A shelf of 2 mm aluminium sheet holds one sheet of cardboard above a moving belt full of bottles. It rests on posts of 16 mm diameter along both sides, whose axes are 1,316 mm apart. Between them the sheet would hang through.

Design the cross member that goes under it at each of three pairs of posts. Its share of sheet and cardboard is at most 50 N, evenly spread. Bottle tops pass as little as 24 mm below the sheet's underside, and I want at least 10 mm of air left over them with the shelf loaded. The posts stand directly under the sheet, so stay clear of them. The top of the shelf must remain smooth, because the cardboard slides on it. 36 a year.

A smooth top rules out screws through the sheet, so the member is welded on from below and has to be aluminium too. I take a channel folded from 2 mm 5052-H32 sheet, 60 mm wide and 10 mm deep, with its open side up and both edges stitch welded to the shelf. The shelf's sheet is then its upper flange. The shelf ends 30 mm behind the axes of the rear posts, so I count only 80 mm of it; there the channel's edge lies flush with the shelf's and gets a corner weld.

With its own 5 N the load is 55 N. Over 1,316 mm that bends the channel with 55 × 1,316 / 8 = 9,050 Nmm, and 9,050 / 1,010 mm³ = 9 MPa. Welding softens 5052-H32 to about 65 MPa, so strength isn't the question.

Sag is. With 6,850 mm⁴ it comes to 5 × 55 × 1,316³ / (384 × 70,000 × 6,850) = 3.4 mm. Of the 24 mm above the bottles, 24 − 10 − 3.4 = 10.6 mm remain, and you want 10 mm. The welds shrink and pull the middle down, so the shelf is straightened after welding until it lies level there or a little high.

Stock square tube, 20 x 20 x 2 mm, would save the folding. But it sags 3.2 mm by itself and leaves 24 − 20 − 3.2 = 0.8 mm, which is 9.2 mm short.

The channel is 1,292 mm long. Each end stops 12 mm short of the post's axis, or 4 mm from its surface, and the sheet bridges that gap.

The part in FreeCAD (millimetres):

```python
"""Shelf stiffener. Shelf and card stress it to 9 MPa, of the 65 MPa that it keeps beside the welds; it is only 10 deep, to stay clear of the bottles."""

import FreeCAD as App
import Part
from FreeCAD import Vector

CORNER = 2.5  # outer radius of a fold, in walls
TABLE_HALF = 640
FLANGE_X = 18  # from TABLE_HALF out to the posts' axes
SHELF_CHANNEL = (60, 10, 2)  # width, depth, wall
POST_X = TABLE_HALF + FLANGE_X


def rounded_bar(size, w, bottom, top, radius):
    """A bar along X with its two long lower edges rounded."""
    bar = Part.makeBox(size, w, top - bottom, Vector(-size / 2, -w / 2, bottom))
    edges = [
        e for e in bar.Edges
        if abs(e.CenterOfMass.x) < 0.01 and abs(e.CenterOfMass.z - bottom) < 0.01
    ]
    return bar.makeFillet(radius, edges)


def channel(section, size):
    """The lower half of a box twice as deep; its open side looks up, to the shelf."""
    w, h, wall = section
    outer = rounded_bar(size, w, -h / 2, h / 2, CORNER * wall)
    inner = rounded_bar(size, w - 2 * wall, -h / 2 + wall, h / 2, (CORNER - 1) * wall)
    return outer.cut(inner)


piece = channel(SHELF_CHANNEL, 2 * POST_X - 24)

result = piece
Part.show(result)
```
